The polar-axis housing of a telescope mount is open at the rear, where a greased roller bearing sits. Outside it, a friction clamp grips a drum on the shaft. Grease must not reach that clamp.

Taking the housing's rear face and axis as datum:
- The housing is 94 mm across. It has a centring seat 51 mm across and 2 mm deep, and six M4 threads on an 84 mm circle, the first at 30°.
- The drum, 40 mm across, passes through the part and turns freely when the clamp is open.
- The bearing's cage, 41.6 mm across, ends 2 mm inside the face. Its inner ring ends 1 mm inside.
- The clamp is a 58 mm square block on the outside. Two M4 screws at (±21, 21) mm pass through this part into the housing.
- The clamp holds 13 N m.

Grease has to stay in while a 40 mm drum passes through. A rubbing seal would drag whenever the user balances the telescope, so I use a narrow gap: a 40.4 mm bore, 0.2 mm from the drum all round.

The cap is turned from 6061-T6, 94 mm across like the housing and 4 mm thick. A 1.5 mm spigot, 50.96 mm across, centres it in the seat and keeps the gap even. Inside the spigot the bore opens to 45 mm, which keeps metal away from the turning cage.

The six cap screws lie outside the square clamp block, so their heads need no recess. Two more holes let the clamp's screws reach the housing. They stand 42 mm apart on one side of the shaft, so 13 N m can put about 310 N on each. The cap, squeezed between block and housing, passes this load on by friction, which is little for 4 mm of aluminium.

The part in FreeCAD (millimetres):

```python
"""Rear cap. Its narrow gap round the drum keeps the bearings' grease from the clamp."""

import math
import FreeCAD as App
import Part
from FreeCAD import Vector

EDGE, LEAD = 0.8, 0.4  # chamfer of outer edges, lead-in of seats and spigots
SLIP = 0.04
CLEAR = {2.5: 2.9, 3: 3.4, 4: 4.5, 5: 5.5, 6: 6.6, 8: 9}
HOUSING_R = 47
CAP_T = 4
CAP_SCREW_R = 42
CAP_PILOT = 51
CAP_SPIGOT = 1.5
CAP_BORE = 45
DRUM_D = 40
CLUTCH_SCREWS = 21


def polar(r, angle):
    return r * math.cos(math.radians(angle)), r * math.sin(math.radians(angle))


def turned(profile):
    """Revolves a half section (radius, z) about z."""
    points = [Vector(r, 0, z) for r, z in profile]
    face = Part.Face(Part.makePolygon(points + points[:1]))
    return face.revolve(Vector(0, 0, 0), Vector(0, 0, 1), 360)


CAP_SCREW_PLACES = [polar(CAP_SCREW_R, angle) for angle in range(30, 360, 60)]
CLUTCH_SCREW_PLACES = [(x, CLUTCH_SCREWS) for x in (CLUTCH_SCREWS, -CLUTCH_SCREWS)]  # seen from the rear


def cap_profile(r, bore):
    """A cap's spigot and rim, on z = 0."""
    spigot = (CAP_PILOT - SLIP) / 2
    return [(bore / 2, -CAP_SPIGOT), (spigot - LEAD, -CAP_SPIGOT), (spigot, LEAD - CAP_SPIGOT), (spigot, 0), (r, 0), (r, CAP_T - EDGE), (r - EDGE, CAP_T)]


bore = DRUM_D + 0.4
cap = turned([(bore / 2, 0), (CAP_BORE / 2, 0), *cap_profile(HOUSING_R, CAP_BORE), (bore / 2, CAP_T)])
holes = [Part.makeCylinder(CLEAR[4] / 2, CAP_T, Vector(x, y, 0)) for x, y in CAP_SCREW_PLACES + CLUTCH_SCREW_PLACES]

result = cap.cut(holes)
Part.show(result)
```
